Inside a sealed current transformer, a 1.3 kg steel ring must float between two plastic floors without being strained. This part fills the gap at one end of it.

1. The steel's end face is a flat ring, 57 to 96 mm in diameter.
2. The floor opposite is flat between 58 and 95 mm in diameter, with rounded corners beyond. The gap is 0.7 mm.
3. The part must press lightly on both faces, squeezed by 25 to 40%, and carry the steel's weight sideways when the unit stands upright.
4. It must stay in place while the parts are stacked by hand, and spring back after years at up to 60 °C.
5. Supply 20,000 a year.

A gap of 0.7 mm that needs light, lasting pressure suits a soft sponge. Silicone sponge keeps its spring when warm. A free thickness of 1 mm is squeezed to 0.7 mm, or by 30%, within the range asked for.

The ring is 59 mm in the bore and 94 mm outside. That keeps it 0.5 mm inside the floor's flat at both edges, so it does not ride up on the rounded corners, where it would be squeezed harder.

Adhesive on both faces holds it during stacking and carries the steel sideways. The load is small: two pads share 13 N over 8,400 mm², about 0.0015 MPa.

The outline is two plain circles, cut from sheet with a steel-rule die. The web of 17.5 mm is wide enough to peel and place by hand.

The part in build123d (millimetres):

```python
"""Pad."""

from build123d import *

PAD = (59, 94, 1)  # bore, outside, free thickness; cushions the steel's end face in the 0.7 gap
UP = (Align.CENTER, Align.CENTER, Align.MIN)


def make_washer(bore, outside, thickness):
    with BuildPart() as washer:
        Cylinder(outside / 2, thickness, align=UP)
        Hole(bore / 2)
    return washer.part


result = make_washer(*PAD)
```
